At each rear corner of a rover's box, one piece has to tie the side cover, rear panel, deck and belly together. Sixty a year.

Take x = 0 at the side cover's inner face, running inward, and heights from mid-box. The cover is a channel 40 mm high inside (39.86 coated), with inner bends of 2 mm radius; its flanges reach x = 18. Beyond them, deck and belly lie 40 mm apart.

M5 screws arrive, those through cover, flanges, deck and belly 10 mm ahead of the panel:
- through the cover at heights ±10;
- through its flanges at x = 8, and through deck and belly at x = 28;
- through the rear panel at x = 8 and 35, heights ±10.

A 3 x 3 mm foam strip runs along the edges furthest from the panel, squeezed about 30% by deck and belly. A gearbox begins 27 mm ahead of the panel, and the heads of a handle's screws begin at x = 56. A tether pulls 75 N on each corner, rearward.

Screws come in from four sides; those through cover and panel lie at heights of ±10 mm. A 20 x 40 slotted profile in 6063-T6 offers exactly that: slots for M5 nuts on its faces and two cores 20 mm apart to tap at the end. It is 40 mm high, as the gap between deck and belly asks, and 20 mm deep, which stays clear of the gearbox.

I saw it to 42 mm. That reaches past the last panel screw at 35 mm and stops short of the handle's screws.

Milling does the rest. The outer end is relieved by 0.3 mm above and below over 18.5 mm, so 39.4 mm slides into the coated channel with room for its bend tolerance. Its corners are rounded to 3 mm to clear the 2 mm bends. Both cores are tapped M5, 13 mm deep, at that end only.

Along the inner edges run rebates 3 mm wide and 2.1 mm deep, so the 3 mm foam is squeezed by 0.9 mm. The piece is anodised.

The model, in FreeCAD:

```python
"""Corner rail. x = 0 is its mid-length, and its outer end, against the side cover, is at x = 21.
+y points away from the rear panel, and z = 0 is mid-box."""

import FreeCAD as App
import Part
from FreeCAD import Vector

SIDES = (-1, 1)  # below and above mid-height
PROFILE_W, PROFILE_H, PROFILE_R, CORE_D, CORE_AT = 20, 40, 1.5, 4.2, 10
SLOT_FLOOR = 3.9
SLOT_SCORE = 0.3
SLOT = [(4.5, 10), (3.1, 8.7), (3.1, 8.2), (5.5, 8.2), (5.5, 6.6), (2.8, SLOT_FLOOR), (1.5 * SLOT_SCORE, SLOT_FLOOR)]  # half a slot, from its core's centre
CAVITY = [(8.2, 2.7), (6.2, 2.7), (2.8, 6.1)]  # a quarter of the middle cavity
CORE_THREAD = 13
SHEET = 2
BEND_R = 2
BOX_W = 220
FLANGE = 20
SEAM = 0.5
WALL_X, SEAM_X = BOX_W / 2 - SHEET, BOX_W / 2 - FLANGE
RAIL_END_R = BEND_R + 1
RAIL_PLAY, RAIL_PLAY_L, RAIL_PLAY_R = 0.3, WALL_X - SEAM_X + SEAM, 5  # under each flange, room for the bend's tolerance, the coats and a bead of silicone that seals the joint
CORNER_RAIL_L = 42
STRIP_T = 3
STRIP_SQUEEZE = 0.9
REBATE_H = STRIP_T - STRIP_SQUEEZE


def prism(points, length):
    """A solid along x, centred on x = 0, whose section has these (y, z) corners."""
    corners = [Vector(-length / 2, y, z) for y, z in points]
    return Part.Face(Part.makePolygon(corners + corners[:1])).extrude(Vector(length, 0, 0))


def profile(length):
    half_slot = SLOT + [(0, SLOT_FLOOR - SLOT_SCORE)] + [(-t, d) for t, d in reversed(SLOT)]
    half_cavity = CAVITY + [(-u, v) for u, v in reversed(CAVITY)]
    bar = Part.makeBox(length, PROFILE_W, PROFILE_H, Vector(-length / 2, -PROFILE_W / 2, -PROFILE_H / 2))
    bar = bar.makeFillet(PROFILE_R, [e for e in bar.Edges if e.BoundBox.XLength > length - 0.01])
    slot = prism(half_slot, length)
    cuts = [prism(half_cavity + [(-u, -v) for u, v in half_cavity], length)]
    for s in SIDES:
        cuts.append(Part.makeCylinder(CORE_D / 2, length, Vector(-length / 2, 0, s * CORE_AT), Vector(1, 0, 0)))
        for turn in (90, -90, 90 - 90 * s):
            cuts.append(slot.rotated(Vector(0, 0, 0), Vector(1, 0, 0), turn).translated(Vector(0, 0, s * CORE_AT)))
    return bar.cut(cuts)


def flange_play(length, k):
    """The room under one flange, open at the rail's outer end."""
    x, y = length / 2 - RAIL_PLAY_L, -PROFILE_W
    near = PROFILE_H / 2 - RAIL_PLAY
    mid, far = near + RAIL_PLAY_R, near + 2 * RAIL_PLAY_R
    start, end = Vector(x, y, k * near), Vector(x, y, k * far)
    arc = Part.Arc(start, Vector(x - RAIL_PLAY_R, y, k * mid), end).toShape()
    lines = Part.makePolygon([end, Vector(length, y, k * far), Vector(length, y, k * near), start])
    return Part.Face(Part.Wire([arc] + lines.Edges)).extrude(Vector(0, 2 * PROFILE_W, 0))


length = CORNER_RAIL_L

part = profile(length)
part = part.cut([
    Part.makeBox(length, 2 * STRIP_T, 2 * REBATE_H, Vector(-length / 2, PROFILE_W / 2 - STRIP_T, s * PROFILE_H / 2 - REBATE_H))
    for s in SIDES
])

side = Part.makeBox(length, 2 * PROFILE_W, PROFILE_H, Vector(-length / 2, -PROFILE_W, -PROFILE_H / 2))
side = side.cut([flange_play(length, k) for k in SIDES])
end_edges = [e for e in side.Edges if e.BoundBox.XMin > length / 2 - 0.01 and e.BoundBox.ZLength < 0.01]
side = side.makeFillet(RAIL_END_R, end_edges)
part = part.common(side)

part = part.cut([
    Part.makeCylinder(2.5, CORE_THREAD, Vector(length / 2, 0, k * CORE_AT), Vector(-1, 0, 0))
    for k in SIDES
])

result = part.removeSplitter()
Part.show(result)
```
